At the top of a refrigerator door, a fixed pin must guide the door as it swings through 115°, while a 3.2 mm square torsion bar passes down the same axis and twists freely. The pin belongs in a 10 mm hole in a 5 mm steel hinge plate, with a lever lying flat on the plate's top; measured down from the plate's underside, it passes an 11 mm hole in 1 mm sheet, and then enters a plastic bush that begins at 4 mm with a bore of 10.56 mm and narrows to 10.1 mm at its floor, at 27 mm. The bush brings at most about 85 N sideways and must put no weight on the pin, which is lowered into it blind at assembly; 3,000 are needed a year.

The pin has to be a tube, because the closing bar runs through it. The bar measures 4.5 mm across its corners, so a 5 mm bore lets it twist without rubbing. The outside is 9.8 mm, which fits the plate's hole and turns freely in the bush.

It is turned from S355 bar, which welds readily to the hinge plate. A 1.5 mm chamfer at the upper end takes the weld, which is then dressed flush; a bead standing proud would lift the lever off the plate.

The pin reaches 22 mm below the plate. That puts 18 mm of it in the bush and leaves 5 mm to the bush's floor, so the door's weight cannot come onto it. With the load near the tip, the stress is 85 × 21 / 86 = 21 MPa, so the bore costs no strength that matters. A 1 mm chamfer at the tip leads it into the bush.

The part in build123d (millimetres):

```python
"""Top pin, drawn upside down: z = 0 is the underside of the hinge plate, and z grows downward.
Its weld lies in the chamfer at z = -5, and is dressed flush."""

from build123d import *

PLATE_T = 5
PIN_D = 9.8
PIN_L = 22
WELD = 1.5
BAR_WAY = 5


def turned(points, mode=Mode.ADD):
    """Revolves a closed (radius, z) outline."""
    revolve(Plane.XZ * Face(Wire.make_polygon(points)), Axis.Z, mode=mode)


def round_part(points):
    with BuildPart() as part:
        turned(points)
    return part.part


r = PIN_D / 2

result = round_part([(BAR_WAY / 2, -PLATE_T), (r - WELD, -PLATE_T), (r, WELD - PLATE_T), (r, PIN_L - 1), (r - 1, PIN_L), (BAR_WAY / 2, PIN_L)])
```
